Background: the lid of a tool cabinet is 0.8 mm sheet and has to bear 152 kg. Two cross members under it share the load, and both also carry the rod of the central lock. Design the cross member. Heights are measured down from the lid's underside.

Requirements:
- Carries 76 kg, spread along its length, into the side panels, whose inner faces are 531.4 mm apart.
- The panels' top flanges, 0.8 mm thick, lie against the lid's underside and reach 14.2 mm in from those faces.
- Fixed to the lid and to both sides.
- A 5 mm lock rod runs front to back on the centreline, 17.7 mm down, and turns in this part.
- The rod goes in from the front, after welding. Its rear end is cranked 11.5 mm upward and may lean 15 degrees either way as it passes.
- Nothing lower than 60 mm, to clear the drawer's box.
- Damp garage, 8,000 a year.

The load is 745 N over 531 mm, so the bending moment is 745 x 531 / 8 = 49 N·m at mid-span, just where the rod passes. I use a hat section in 0.8 mm DC01, 50 mm wide and 30 mm deep, with 12 mm flanges to spot weld under the lid. With the rod's windows cut out it keeps a section modulus of about 650 mm³, which gives 76 MPa even without help from the lid.

The end tabs turn down 15 mm against the side panels for their welds. The hat's flanges stop short of the sides, clear of the panels' own top flanges.

Each web has a window shaped like the crank's path: a 2.8 mm radius at the foot, where the rod turns with 0.3 mm of play, widening upward so that the crank passes at either lean. Laser cutting makes the windows in the flat; the brake does the folds, and powder coat follows welding.

The model, in CadQuery:

```python
"""Stiffener. Hat under the top, with a tab on each side panel. The lock rod turns in the foot of its windows; the crank passes through them.

Drawn upside down: z = 0 is the lid's underside and z runs down from it.
"""

from math import cos, radians, sin
import cadquery as cq

W = 533
H = 841
RAIL = 37
T = 0.8
LAP = 15  # flanges for spot welds
HAT_FLANGE = 12
STIFFENER_W = 50
STIFFENER_H = 30
LOCK_Z = H - RAIL / 2
ROD_D = 5
CRANK = 11.5
PAST_CENTRE = 15  # degrees that the crank may lean either way as it passes
LEAN, RISE = CRANK * sin(radians(PAST_CENTRE)), CRANK * cos(radians(PAST_CENTRE))


def folded(plane, points, t=T):
    """Section of folded sheet that lies left of a line with square corners."""
    corners = [cq.Vector(*p) for p in points]
    ways = [(b - a).normalized() for a, b in zip(corners, corners[1:])]
    left = [cq.Vector(-way.y, way.x) * t for way in ways]
    far = [p + a + b for p, a, b in zip(corners, [cq.Vector()] + left, left + [cq.Vector()])]
    outline = corners + far[::-1]
    ends = (len(corners) - 1, len(corners))  # the sheet's edge stays square

    section = cq.Workplane(plane).moveTo(outline[0].x, outline[0].y)
    for i in range(1, len(outline) - 1):
        corner = outline[i]
        if i in ends:
            section = section.lineTo(corner.x, corner.y)
            continue
        into = (corner - outline[i - 1]).normalized()
        out = (outline[i + 1] - corner).normalized()
        r = 2 * t if into.cross(out).z > 0 else t  # outside and inside of the bend
        a, b = corner - into * r, corner + out * r
        section = section.lineTo(a.x, a.y).tangentArcPoint((b.x, b.y), relative=False)
    return section.lineTo(outline[-1].x, outline[-1].y).close()


def hat(plane, width, depth, t=T):
    """Hat section that stands on its two flanges."""
    x, edge = width / 2 - t, width / 2 + HAT_FLANGE
    return folded(plane, [(-edge, 0), (-x, 0), (-x, depth - t), (x, depth - t), (x, 0), (edge, 0)], t)


x, y, z = W / 2 - T, STIFFENER_W / 2 - T, STIFFENER_H - T
channel = folded("YZ", [(-y, 3 * T), (-y, z), (y, z), (y, 3 * T)]).extrude(x - 2 * T, both=True)
tabs = folded("XZ", [(-x, z + LAP), (-x, z), (x, z), (x, z + LAP)]).extrude(y - T, both=True)
windows = (
    cq.Workplane("XZ", origin=(0, 0, H - T - LOCK_Z))
    .polyline([(0, 0), (-LEAN, -RISE), (LEAN, -RISE)])
    .close()
    .offset2D(ROD_D / 2 + 0.3)
    .extrude(STIFFENER_W, both=True)
)
stiffener = (
    hat("YZ", STIFFENER_W, STIFFENER_H)
    .extrude(W / 2 - LAP - 1, both=True)
    .union(channel)
    .union(tabs)
    .cut(windows)
)

result = stiffener
```
